On an outdoor electrical enclosure, the end cover's 20 mm lip wraps over the front wall and leaves a slit 0.8 mm high, open along the wall. Rain driven along the wall runs straight into it. This part shields that slit on the front. The wall is 333 mm high and flat but for a bend of 3.8 mm outside radius at its top and bottom; the lip is 1.9 mm thick, and the cover must still pull off sideways. A conduit fitting leaves 22 mm of free wall beside the lip's edge. There is no load but weather and knocks. The enclosure is built 150 times a year from 1.9 mm sheet.

A low bar on the wall, right in front of the slit, turns the water aside and doesn't hinder the cover, which moves away from it. The enclosure's own 1.9 mm mild steel sheet is thick enough to hide the 0.8 mm slit and stays below the lip's outer face. It is laser-cut, which lets it come from offcuts, and painted.

The strip is 8 mm wide, well inside the free 22 mm, and 325 mm long, which covers the flat of the wall between its bends. Two 3.4 mm holes, 46.5 mm either side of the middle, take M3 screws and leave 2.3 mm of metal beside them. The ends reach 116 mm past the screws, so they rely on a bed of sealant to lie flat.

The part in CadQuery (millimetres):

```python
"""Seam strip."""

import cadquery as cq

SHEET = 1.9
SEAM_STRIP = (8, 325)
SEAM_SCREWS = (-46.5, 46.5)


result = (
    cq.Workplane("XY")
    .rect(*SEAM_STRIP)
    .extrude(SHEET)
    .faces(">Z")
    .workplane(origin=(0, 0, SHEET))
    .pushPoints([(0, y) for y in SEAM_SCREWS])
    .hole(3.4)
)
```
